Each actuator clutch has two of these plates, one at each end of a stack of disc springs, so we need 20,000 a year. One design should serve both places.

The springs bear at 40 mm diameter, with 490 N as set and 580 N when the clutch slips. The front plate passes this to six 6 mm steel balls on a 15 mm radius, which rub across it at each slip with about 0.9 N m of drag. The rear plate rests on a tab washer under a 32 mm nut.

Both slide along a 20 mm sleeve but must turn with it. The sleeve has one lengthwise slot, 4 mm wide, with its floor 8 mm from the axis. The front plate works inside a 46 mm recess. Together the two may take up 4 mm of length. They run in grease.

Balls rubbing under load need a hard face, so the plate is 16MnCr5, case-hardened. It is then ground on both sides to 1.9 mm. Flat, hard faces front and back mean that it fits either end of the stack and either way up.

The outline is blanked in one die, tab included, which suits 20,000 a year. At 43 mm across, the plate reaches 1.5 mm past the springs' edge and clears the recess by the same amount.

The bore is 20.2 mm. A tab 3.8 mm wide reaches in to 8.2 mm from the axis, so it has 0.2 mm of play in the slot and at its floor, and slides freely. The drag puts roughly 0.9/0.009 = 100 N on it. The tab's corners are rounded to 0.3 mm.

The model, in CadQuery:

```python
"""Pressure plate."""

import cadquery as cq

KM_THREAD = 20
SLEEVE_D = KM_THREAD
SLOT_W = 4
SLOT_FLOOR = 8
TAB_PLAY = 0.2
PRESSURE_D = 43
PRESSURE_T = 1.9


def tabbed_bore():
    """Slides on the hub's sleeve, with a tab in its slot."""
    tab = (
        cq.Workplane("XY")
        .center(-SLOT_FLOOR - TAB_PLAY - SLOT_W / 2, 0)
        .rect(SLOT_W, SLOT_W - TAB_PLAY)
        .extrude(PRESSURE_T)
    )
    return (
        cq.Workplane("XY")
        .circle((SLEEVE_D + TAB_PLAY) / 2)
        .extrude(PRESSURE_T)
        .cut(tab)
        .edges("|Z")
        .filter(lambda e: e.Center().x < 0)
        .fillet(0.3)
    )


plate = cq.Workplane("XY").circle(PRESSURE_D / 2).extrude(PRESSURE_T).cut(tabbed_bore())

result = plate
```
